We need the ankle pivot of an electric ankle trainer, one for each side, 4,000 a year. It hangs from the stand's cheek and carries three walls that turn on it independently by hand or motor, up to 126 degrees.

Distances from the machine's middle plane, in mm:
- cheek: 83 to 85, with an 8.2 hole, reached from outside
- arm: 79.8 to 81.8, plastic bush of 12.04 bore, its flange out to 82.8
- loose spacer: 75.15 to 79.65, bore 12.2
- calf cradle: 73 to 75, plain 12.0 hole
- foot tray: 69.8 to 71.8, bush of 12.04 bore, its flange out to 72.8

The foot lies inside. Foam covers the tray wall in to 66.8, with a 22 hole round the pivot; come no further in than 66. The walls must stay free when the pivot is tight. The worst load is 560 N across the axis, at the tray wall. Indoor use, wiped with disinfectant.

The pivot can only be held from the cheek, and the foot leaves no room for a shaft across. So I make a headed sleeve, clamped to the cheek's inner face by an M8 screw through the 8.2 hole.

The shank is 13.4 mm long, from the cheek at 83 to the head at 69.6. That leaves 0.2 mm beside the tray wall, so full tightening never pinches the stack. At 11.94 mm diameter it runs in the bushes and in the cradle's plain hole.

The load acts 12.2 mm from the cheek. On the tube left round the thread, 10.94 mm across where its chamfered end meets the cheek, that gives 560 x 12.2 / 92 mm³ = 74 MPa, modest for steel.

The head is a 3 mm hexagon, 17 across flats. It keeps the tray on, takes a spanner, pressed into the soft foam, while the screw is tightened, and fits the 22 mm hole in the foam. Turning from free-cutting hexagon bar leaves those flats as they are. The thread runs right through, a 0.5 mm chamfer leads the end through the bushes, and zinc plating resists the wiping.

CAD program (FreeCAD, mm):

```python
"""Pivot sleeve. z = 0 is the head's inner face, 69.6 from the machine's middle plane; +z points outward, to the cheek."""

import math

import FreeCAD as App
import Part
from FreeCAD import Vector

SHEET = 2
SIDE_PLAY = 0.2
BUSH_BORE = 12
BUSH_T = 1
STAND_Y = 85  # outer faces
CRADLE_Y = 75
TRAY_Y = CRADLE_Y - SHEET - BUSH_T - SIDE_PLAY
SLEEVE_D, SLEEVE_AF, SLEEVE_HEAD = BUSH_BORE - 0.06, 17, 3
SLEEVE_L = STAND_Y - SHEET - (TRAY_Y - SHEET - SIDE_PLAY)
EDGE = 0.5  # lead-in chamfer
d = SLEEVE_D
length = SLEEVE_L
across = SLEEVE_AF
thread = 8
edge = EDGE

corner = across / 2 / math.cos(math.radians(30))
points = [
    Vector(corner * math.cos(math.radians(60 * i)), corner * math.sin(math.radians(60 * i)), -SLEEVE_HEAD)
    for i in range(6)
]
head = Part.Face(Part.makePolygon(points + points[:1])).extrude(Vector(0, 0, SLEEVE_HEAD))

sleeve = head.fuse(Part.makeCylinder(d / 2, length)).removeSplitter()
sleeve = sleeve.makeChamfer(edge, [e for e in sleeve.Edges if e.CenterOfMass.z > length - 0.001])
sleeve = sleeve.cut(Part.makeCylinder(thread / 2, SLEEVE_HEAD + length + 2, Vector(0, 0, -SLEEVE_HEAD - 1)))

result = sleeve
Part.show(result)
```
